The cast lower arm of a robot has a round port at the shoulder, through which the reducer's screws are tightened. It needs a lid that the plant's fitters can take off.

The port is 212 mm across. Round it lies a milled rim, 250 mm across, with six M6 threads, 12 mm deep, evenly spaced on a 231 mm circle. The screws are M6 × 12. Nothing may reach beyond 254 mm, as the arm's wall stands proud of the rim above the port.

The lid carries no load except a knock or a fitter's knee. It keeps grinding dust and weld spatter from the wiring inside; there is no oil behind it. One to a robot, 200 a year.

Nothing here asks for more than a flat disc: S235 sheet, laser-cut with its six 6.6 mm holes in the same pass, then coated.

It is 250 mm across, the full width of the milled rim, so the holes lie midway on the bearing ring, 9.5 mm from the port's edge and from the disc's.

The thickness is 4 mm. The screws stand 115 mm apart with no gasket under the sheet, so the disc itself has to lie flat between them to keep dust out. It also leaves 8 mm of each M6 × 12 in the thread, clear of the bottom of the hole. At 1.5 kg, one hand can hold it while the first screw goes in.

The part in FreeCAD (millimetres):

```python
"""Hub cover."""

import math
import FreeCAD as App
import Part
from FreeCAD import Vector

PLATE = 4
CLEAR = {3: 3.4, 4: 4.5, 5: 5.5, 6: 6.6, 8: 9, 10: 11, 12: 13.5, 16: 17.5, 20: 22, 24: 26}
PORT_D = 212
PORT_RIM = 250


def polar(radius, *angles):
    return [(radius * math.cos(math.radians(a)), radius * math.sin(math.radians(a))) for a in angles]


def ring(d, count, start=None):
    start = 180 / count if start is None else start
    return polar(d / 2, *[start + 360 * k / count for k in range(count)])


PORT_SPOTS = ring((PORT_D + PORT_RIM) / 2, 6)

cover = Part.makeCylinder(PORT_RIM / 2, PLATE)
holes = [Part.makeCylinder(CLEAR[6] / 2, PLATE + 2, Vector(x, y, -1)) for x, y in PORT_SPOTS]
cover = cover.cut(holes)

result = cover
Part.show(result)
```
